- Job: ends the swivel of a robot arm's turret. The turret must turn 180° either way and be stopped 1 to 3° later.
- It runs in a straight track in the fixed base, square to the radius, 218 mm from the swivel axis. The track is 230 long, 40.8 wide and 27 deep.
- An 8 mm cover closes the track. Its slot is 150 long and 20 wide.
- Heights from the track's floor: a dog under the turret, 36 wide at its root and narrowing downward with 3° of draft, reaches down to 38; the turret's underside is at 53.
- A urethane buffer, 40 wide, 26 high and 20 thick, with one M6 screw, goes on each end and meets the track's end.
- Load: the drive's peak of 3,000 N m, and harder blows in a crash.
- Greasy, dusty surroundings; 400 a year.

A fixed post would cost the turret part of its turn, so this piece lets itself be pushed. The body is 110 long. With two 20 mm buffers it has 40 mm of travel each way in the track. The nose is 30 long, so at the end of travel the dog stands about 7 mm past centre: 7 / 218 is nearly 2°.

The push is 3,000 / 0.218 = 13.8 kN. The nose rises to 50, which gives the dog 12 mm of overlap and leaves 3 mm under the turret. The dog's draft makes it bear on the nose's top edge, 23.4 mm above the root. At the root, 30 by 18, the bending stress is 13,800 × 23.4 / 2,700 = 120 MPa. I still choose 42CrMo4, quenched and tempered as sold, because a crash hits harder than the drive.

The push sits above the buffers and tries to tip the slide; the long body spreads that between floor and cover. Play is 0.4 mm at each side and on top. It is milled from a block, tapped M6 at both ends and zinc plated.

The part in OpenSCAD (millimetres):

```openscad
// Stop slide.

$fn = 96;
eps = 0.01;

DRILL_POINT = 140;

BUFFER_WIDTH = 40;
BUFFER_HEIGHT = 26;
BUFFER_SCREW = 6;
BUFFER_SCREW_PITCH = 1;
BUFFER_SCREW_DEPTH = 10;

SLIDE_LENGTH = 110;
SLIDE_PLAY = 0.4;
SLIDE_NOSE = [30, 18];
SLIDE_HEIGHT = 50;
TRACK_DEPTH = BUFFER_HEIGHT + 1;
SLIDE_FOOT = TRACK_DEPTH - SLIDE_PLAY;

module centred(width, height, r) {
    offset(r = r)
        square([width - 2 * r, height - 2 * r], center = true);
}

// A tapped hole that goes down from the origin, with its drilled hole below the thread.
module tapped(d, pitch, depth) {
    core = d - pitch;
    deep = depth + 3 * pitch;
    point = core / 2 / tan(DRILL_POINT / 2);
    rotate_extrude()
        polygon([
            [0, eps],
            [d / 2, eps],
            [d / 2, -depth],
            [core / 2, -depth],
            [core / 2, -deep],
            [0, -deep - point]
        ]);
}

module buffer_threads(length, level) {
    for (side = [1, -1])
        translate([side * length / 2, 0, level])
            rotate([0, side * 90, 0])
                tapped(BUFFER_SCREW, BUFFER_SCREW_PITCH, BUFFER_SCREW_DEPTH);
}

difference() {
    union() {
        linear_extrude(SLIDE_FOOT)
            centred(SLIDE_LENGTH, BUFFER_WIDTH, 1);
        linear_extrude(SLIDE_HEIGHT - 1)
            translate([0, 0])
                centred(SLIDE_NOSE[0], SLIDE_NOSE[1], 3);
        translate([0, 0, SLIDE_FOOT - 1])
            linear_extrude(SLIDE_HEIGHT - SLIDE_FOOT + 1)
                centred(SLIDE_NOSE[0], SLIDE_NOSE[1], 3);
    }
    buffer_threads(SLIDE_LENGTH, TRACK_DEPTH / 2);
}
```
